A cart for garden hose runs on two standing axles, 60,000 a year in all. Sizes are from the axle's middle, the same on both sides. Sleeves with a 21 mm square opening hold it from 191 to 239 mm, each with a screw that clamps it from below. Next comes a 3 mm washer, then the wheel's hub, bored 20.25 mm and 50 mm long, from 242 to 292. A 3 mm washer with a 13 mm hole and an M12 lock nut, 14.4 mm high, keep the wheel on. The wheel must turn freely with 0.3 to 2 mm of end play however hard the nut is tightened. A bump brings 300 N at 286 mm. Water and mud get everywhere.

The hub's bore calls for a 20 mm bar, and bright S235 bar can be used at its drawn size, so only the ends are turned. Strength is no issue: 300 N acting 47 mm outside the sleeve makes 14 Nm, or 18 MPa.

Each end steps down to 12 mm at 293 mm from the middle. The nut pulls its washer against this shoulder and not against the hub, which keeps 1 mm of end play at any tightness.

The first 2 mm after the shoulder stay at full 12 mm and centre the washer. A 3 mm relief follows, where the threading tool can start. The threaded ends reach 20 mm past the shoulder, enough for washer and nut. Black zinc plating protects the bar.

The model, in CadQuery:

```python
"""Axle."""

import cadquery as cq

WHEEL_Y = 286
AXLE_D, AXLE_THREAD, AXLE_END, AXLE_LAND, AXLE_ROOT, AXLE_RELIEF = 20, 12, 20, 2, 9.4, 3
END_PLAY = 1
BOSS_OUT = 6
EDGE = 1
AXLE_HALF = WHEEL_Y + BOSS_OUT + END_PLAY


def mirrored(points):
    return points + [(r, -z) for r, z in reversed(points) if z]


r, tip, land = AXLE_THREAD / 2, AXLE_HALF + AXLE_END, AXLE_HALF + AXLE_LAND
axle = (
    cq.Workplane("XZ")
    .polyline(mirrored([(0, tip), (r - EDGE, tip), (r, tip - EDGE), (r, land + AXLE_RELIEF), (AXLE_ROOT / 2, land + AXLE_RELIEF), (AXLE_ROOT / 2, land),
                        (r, land), (r, AXLE_HALF), (AXLE_D / 2 - EDGE / 2, AXLE_HALF), (AXLE_D / 2, AXLE_HALF - EDGE / 2)]))
    .close()
    .revolve(360, (0, 0, 0), (0, 1, 0))
)

result = axle
```
